Design the block that holds one rotor arm in a drone's centre frame; we need 1,200 a year. The datum is on the arm's axis, x outward.

- Two 1.5 mm plates lie 12 mm above and below the axis and end at x = 22. Both have M3 clearance holes at (7, 0) and (16, ±13), for 6 mm screws.
- The lower plate also takes two 2.5 x 6 mm dowels at (10.5, ±13.5), flush with its underside.
- The arm is a 20 mm carbon tube that starts at x = 11. A 5 mm sleeve crosses it horizontally at x = 37. The sleeve is 22.8 mm long under its head and must end inside a 1 mm washer, 0.6 mm short of the nut, so that the M3 bolt can squeeze the joint.
- A motor plug of 12 x 6 mm section passes inward through the block.

The rotor lifts 26 N at x = 296. Blade tips pass 9 mm apart, so the arm may not wander. Outdoor use, dry.

The block must space the plates, locate the arm and clamp it. I mill it from 6061, with socket and outside cut in one set-up so that they stay true to each other.

The 32 mm wide body fills the 24 mm between the plates and ends with them at x = 22; a round socket carries on to x = 43. That gives the tube a 32 mm seat against the 26 × 253 = 6.6 N m of full thrust. The bore has 0.05 mm of play, which lets the motor swing less than 0.5 mm even before clamping.

A 1.6 mm slit through the lower wall runs the length of the seat, so the cross bolt can close it. Flats 22.4 mm apart put the sleeve's end 0.6 mm inside the washer's outer face.

Behind a shoulder at x = 10, a 15.5 mm way passes the plug, which is 13.4 mm over its corners. The dowel holes are 2.48 mm, to grip, and leave 1 mm under the pins. The bore is anodised, as it holds carbon.

CAD program (CadQuery, mm):

```python
"""Root block. Spaces the plates and holds an arm in a slit socket; x runs outward."""

import cadquery as cq

M3 = 3
LEAD_IN = 0.3
PIN_SEAT_D = 2.48
PIN_ROOM = 1  # under a dowel in a blind hole
FRAME_T = 1.5
PLATE_GAP = 24
ROOT_L = 22
ROOT_W = 32
ROOT_CORNER_R = 1
SOCKET_END, SOCKET_D, SOCKET_FLATS = 43, 23.6, 22.4
ROOT_SHOULDER, ROOT_WAY_D, ROOT_TAIL_L, ROOT_TAIL_W, SOCKET_PLAY = 10, 15.5, 7, 12, 0.05
ROOT_SLIT_W, ROOT_SLIT_FROM = 1.6, 12  # the slit runs the length of the seat
ROOT_SCREWS = [(7, 0), (16, 13), (16, -13)]
ROOT_PINS, ROOT_PIN_L = [(10.5, 13.5), (10.5, -13.5)], 6  # they clock the arm in the lower plate
ROOT_THREAD, CROSS_BOLT_X = 7, 37
ARM_SLEEVE_HOLE_D = 5.1
ARM_D = 20

bore = ARM_D + SOCKET_PLAY
socket = (
    cq.Workplane("YZ", origin=(ROOT_L, 0, 0))
    .circle(SOCKET_D / 2)
    .extrude(SOCKET_END - ROOT_L)
    .intersect(cq.Workplane("YZ").rect(SOCKET_FLATS, PLATE_GAP).extrude(SOCKET_END))
)
tail_sides = (
    cq.Workplane("XY")
    .pushPoints([(0, (ROOT_TAIL_W + ROOT_W) / 2), (0, -(ROOT_TAIL_W + ROOT_W) / 2)])
    .box(2 * ROOT_TAIL_L, ROOT_W, PLATE_GAP)
)
block = (
    cq.Workplane("YZ")
    .rect(ROOT_W, PLATE_GAP)
    .extrude(ROOT_L)
    .edges("|X")
    .fillet(ROOT_CORNER_R)
    .union(socket)
    .cut(tail_sides)
)
block = (
    block.faces(">X")
    .workplane(origin=(0, 0, 0))
    .cskHole(bore, bore + 2 * LEAD_IN, 90, depth=SOCKET_END - ROOT_SHOULDER)
    .faces(">X")
    .workplane(origin=(0, 0, 0))
    .hole(ROOT_WAY_D)
)
cross_bolt = (
    cq.Workplane("XZ")
    .center(CROSS_BOLT_X, 0)
    .circle(ARM_SLEEVE_HOLE_D / 2)
    .extrude(ROOT_W, both=True)
)
block = block.cut(cross_bolt)
for face in (">Z", "<Z"):
    block = (
        block.faces(face)
        .workplane(origin=(0, 0, 0))
        .pushPoints(ROOT_SCREWS)
        .hole(M3, ROOT_THREAD)
    )
block = (
    block.faces("<Z")
    .workplane(origin=(0, 0, 0))
    .pushPoints(ROOT_PINS)
    .hole(PIN_SEAT_D, ROOT_PIN_L - FRAME_T + PIN_ROOM)
)
slit = (
    cq.Workplane("XY")
    .center(SOCKET_END, 0)
    .slot2D(2 * (SOCKET_END - ROOT_SLIT_FROM) + ROOT_SLIT_W, ROOT_SLIT_W)
    .extrude(-PLATE_GAP)
)

result = block.cut(slit)
```
